A floor robot weighing 34 N when full is carried by one folding handle on its top, which must lie flush when not in use.

- The recess is a crescent at the front, between radii of 77.1 and 100.1 mm about the robot's centre and 6.5 mm deep. Its ends lie 20.8 mm ahead of the centre.
- The pivot axis runs across the robot, 24 mm ahead of the centre and 3 mm below the top. The handle swings up by 90°.
- Bearings 3.85 mm wide lie 67.9 to 71.9 mm from the centre line on each side. They are open below until the shell closes them.
- A finger scoop arrives at the middle of the inner edge and runs on below the handle as a dish 30 mm wide, 2 mm under the recess floor.
- Indoor use, with frequent handling.
- Output: 500,000 a year.

The crescent shape and both pivots come from one shot of PC-ABS, which is tough enough for jerks. The mould parts at the pivot axis, so the round pegs need no slides.

The bow is 21.7 mm wide and 6 mm thick, 0.5 mm less than the recess is deep. As the closed bearings still leave 1.7 mm of room below the pegs, it sinks onto the recess floor when folded: its top then lies 0.5 mm below the robot's, and nothing stands proud. It is hollowed from below to a 2.6 mm skin with 2.6 mm edges, which avoids sink marks on the bow's visible face. Left solid, the knuckles and the bow's inner corners just in front of them would be about 6 mm thick, and would sink. So the last pocket on each side runs back into the knuckle and inward into the corner, and leaves walls of about 2.6 mm there too.

The pegs are 3.6 mm thick. Each takes 17 N about 4.8 mm from the knuckle's face: 17 × 4.8 / 4.58 mm³ = 18 MPa. A jerk of twice the weight gives 36 MPa, still below the plastic's yield. But a sharp corner where each peg meets its knuckle would about double the stress there and take a jerk past yield. So it has a radius of 0.5 mm. That leaves about 1.5 times the stress: 27 MPa in carrying, while in a jerk only the corner's skin comes near yield. The hollow knuckle's end wall, 6 mm high and 2.6 mm thick, could take the peg's moment alone. To the wall's middle the arm is 6.1 mm: 17 × 6.1 / 6.8 mm³ = 15 MPa, and 31 MPa in a jerk.

Over the dish's 30 mm the inner edge is cut away underneath. With the dish below, a fingertip finds 5.4 mm of height to hook into when the bow rests on the recess floor.

The model, in CadQuery:

```python
"""Handle, drawn folded. The origin is the robot's centre at its top; +z points down and -y to the front."""

import math
import cadquery as cq

DRAFT = 0.6  # degrees, on every wall over 3 high
FAR = 250  # beyond every piece
PANEL_R = 99.5
HANDLE_R = 77.5
HANDLE_T = 6
HANDLE_Y = -24
HANDLE_PEG_D = 3.6
PEG_ROOT_R = 0.5  # a sharp corner here would yield in a jerk
SCOOP_Y1 = -70.5
DISH_W = 30
SIDES = (1, -1)


def handle_plan():
    """The bow; its ends run straight into the knuckles."""
    x0, y1 = handle_knuckle()[0], HANDLE_Y - 16
    x1 = math.sqrt(HANDLE_R ** 2 - y1 ** 2) - 0.5
    relief = [(-x1, y1), (x1, y1), (x0, HANDLE_Y - 4), (x0, 0), (-x0, 0), (-x0, HANDLE_Y - 4), (-x1, y1)]
    return (
        cq.Sketch()
        .circle(PANEL_R - 0.3)
        .circle(HANDLE_R, mode="s")
        .push([(0, (HANDLE_Y - FAR) / 2)])
        .rect(2 * FAR, FAR + HANDLE_Y, mode="i")
        .reset()
        .polygon(relief, mode="s")
    )


def handle_knuckle():
    """The x range of the handle's knuckle."""
    return math.sqrt(HANDLE_R ** 2 - (HANDLE_Y + HANDLE_T / 2) ** 2) + 0.3, math.sqrt((PANEL_R - 0.3) ** 2 - (HANDLE_Y - HANDLE_T / 2) ** 2)


x0, x1 = handle_knuckle()
axis = (HANDLE_Y, HANDLE_T / 2)

p = cq.Workplane("XY").placeSketch(handle_plan()).extrude(HANDLE_T)
for s in SIDES:
    knuckle = cq.Workplane("YZ", origin=(s * x0, 0, 0)).center(*axis).circle(HANDLE_T / 2).extrude(s * (x1 - x0))
    peg = cq.Workplane("YZ", origin=(s * (x0 + 2), 0, 0)).center(*axis).circle(HANDLE_PEG_D / 2).extrude(-s * 8.5)
    p = p.union(knuckle).union(peg)
p = (
    p.edges("%CIRCLE")
    .filter(lambda e: abs(e.radius() - HANDLE_PEG_D / 2) < 0.01 and abs(abs(e.Center().x) - x0) < 0.01)
    .fillet(PEG_ROOT_R)
)

# the pocket along the bow, with walls of 2.6
r0, r1, y1 = HANDLE_R + 2.6, PANEL_R - 0.3 - 2.6, HANDLE_Y - 12
lean = (HANDLE_T - 2.6) * math.tan(math.radians(DRAFT))
front = (
    cq.Workplane("YZ")
    .polyline([(y1, HANDLE_T), (y1 - lean, 2.6), (-FAR, 2.6), (-FAR, HANDLE_T)])
    .close()
    .extrude(FAR, both=True)
)
channel = (
    cq.Workplane("XZ")
    .polyline([(r0, HANDLE_T), (r0 + lean, 2.6), (r1 - lean, 2.6), (r1, HANDLE_T)])
    .close()
    .revolve(360, (0, 0), (0, 1))
    .intersect(front)
)
p = p.cut(channel)

# the last pocket on each side reaches into the knuckle and the bow's inner corner, and leaves walls of about 2.6
back = HANDLE_Y + HANDLE_T / 2 - 2.6
core = [(x0 + 2.6, back), (x0 + 2.6, HANDLE_Y - 4.9), (x0 - 1.2, HANDLE_Y - 10), (x1 - 5.1, HANDLE_Y - 10), (x1 - 2.6, HANDLE_Y - 2.6), (x1 - 2.6, back)]
end_pocket = (
    cq.Workplane("XY", origin=(0, 0, HANDLE_T + 1))
    .placeSketch(cq.Sketch().polygon([*core, core[0]]).vertices().fillet(1))
    .extrude(2.6 - (HANDLE_T + 1), taper=DRAFT)
)
p = p.cut(end_pocket).cut(end_pocket.mirror("YZ"))

# a fingertip hooks under here
dish = (
    cq.Workplane("XY", origin=(0, (SCOOP_Y1 - HANDLE_R - 6) / 2, HANDLE_T))
    .rect(DISH_W, SCOOP_Y1 + HANDLE_R + 6)
    .extrude(2.6 - HANDLE_T, taper=DRAFT)
)
p = p.cut(dish)

result = p
```
